Each of two evaporation sources has a tungsten heating wire fed through the chamber floor. This post carries the wire's upper end: 60 A at 8 V, plus up to an estimated 41 W of heat coming down from the wire. We need 24 a year.

Heights are from the floor's top. The 1.7 mm wire runs level at +58 mm, 6 mm to one side of the post's axis, and must lift straight out. An insulating bush, 12.1 mm in the bore, offers its top face at +4 with a 12 × 2 O-ring round the post. Washers and a disc spring under the floor end at −25.2 and need about 3 kN. Two insulated cooling pads, 20 mm high and 6 mm apart, grip the post at −54. A cable lug with an M6 eye sits at −78.

Above the floor, stay within 28 mm diameter. That end is in high vacuum.

Heat, more than current, decides the metal. From the head to the pads is 48 mm of M12 stem, about 84 mm² in section. In copper, 41 W × 0.048 m / (390 W/m·K × 84 mm²) costs 60 K; brass would cost over three times that. Oxygen-free copper also suits the vacuum.

The post is turned from bar. Its 22.2 mm head seats on the bush and O-ring and rises to the wire. The M12 stem takes a nut under the spring; 3 kN puts about 36 MPa in it.

The last 48 mm has flats 6 mm apart for pads and lug, with a threaded M6 hole for the lug. They leave 69 mm², so 60 A is 0.9 A/mm². Gripped there, the post cannot turn.

On top, the wire lies in an open groove and stands 0.6 mm proud, level with a heel left on the far side. A washer under a vented M6 screw bridges heel and wire; a plain screw would trap air in the blind hole. With both removed, the wire lifts out.

The part in CadQuery (millimetres):

```python
"""Tall power post. z = 0 is the underside of its head, 4 mm above the floor's top."""

import cadquery as cq

LUG_W = 16
COIL_R = 13
COIL_WIRE = 1.7
COIL_Z1 = 58
POWER_Y = 19
POWER_HEAD_D = 22.2
POWER_TAIL = 90
POWER_TAB = 6
POWER_FLAT_L = 48
HEEL_Y = 5
HEEL_H = 0.6
STRAP_T = 3
BUSH_T = 4
PITCH = {2: 0.4, 2.5: 0.45, 3: 0.5, 4: 0.7, 5: 0.8, 6: 1, 8: 1.25, 10: 1.5, 12: 1.75}


def block(x0, x1, y0, y1, z0, z1):
    return cq.Workplane("XY", origin=(x0, y0, z0)).box(x1 - x0, y1 - y0, z1 - z0, centered=False)


def tap(m, z, screw):
    """Blind tapped hole for a screw of that length: the thread goes 1.5 pitches past the tip, the drill 3."""
    top = cq.Workplane("XY", origin=(0, 0, z))
    thread = top.circle(m / 2).extrude(-(screw + 1.5 * PITCH[m]))
    core = top.circle(round(m - PITCH[m] + 0.01, 1) / 2).extrude(-(screw + 3 * PITCH[m]))
    return thread.union(core)


def power_post(wire_z, side):
    """The heating wire's end lies in an open groove; a thick washer bridges from the heel to it."""
    top = wire_z + COIL_WIRE / 2 - BUSH_T
    profile = [
        (0, -POWER_TAIL),
        (10 / 2, -POWER_TAIL),
        (12 / 2, 1 - POWER_TAIL),
        (12 / 2, 0),
        (POWER_HEAD_D / 2, 0),
        (POWER_HEAD_D / 2, top - 0.5),
        ((POWER_HEAD_D - 1) / 2, top),
        (0, top),
    ]
    piece = cq.Workplane("XZ").polyline(profile).close().revolve(360, (0, 0), (0, 1))  # M12

    # flats for the cooling pads and the cable lug
    flat_top = POWER_FLAT_L - POWER_TAIL
    piece = piece.cut(block(POWER_TAB / 2, 7, -7, 7, -POWER_TAIL, flat_top))
    piece = piece.cut(block(-7, -POWER_TAB / 2, -7, 7, -POWER_TAIL, flat_top))

    # M6 through
    lug = (
        cq.Workplane("YZ", origin=(0, 0, LUG_W / 2 - POWER_TAIL))
        .circle(6 / 2)
        .extrude(POWER_TAB / 2, both=True)
    )
    piece = piece.cut(lug)

    y0, y1 = sorted((-side * HEEL_Y, side * POWER_HEAD_D))
    piece = piece.cut(block(-POWER_HEAD_D, POWER_HEAD_D, y0, y1, top - HEEL_H, top))

    groove = cq.Workplane("XY", origin=(0, side * (POWER_Y - COIL_R), top - COIL_WIRE)).box(
        POWER_HEAD_D, COIL_WIRE + 0.1, COIL_WIRE, centered=(True, True, False)
    )
    return piece.cut(groove).cut(tap(6, top + STRAP_T, 12))


result = power_post(COIL_Z1, 1)
```
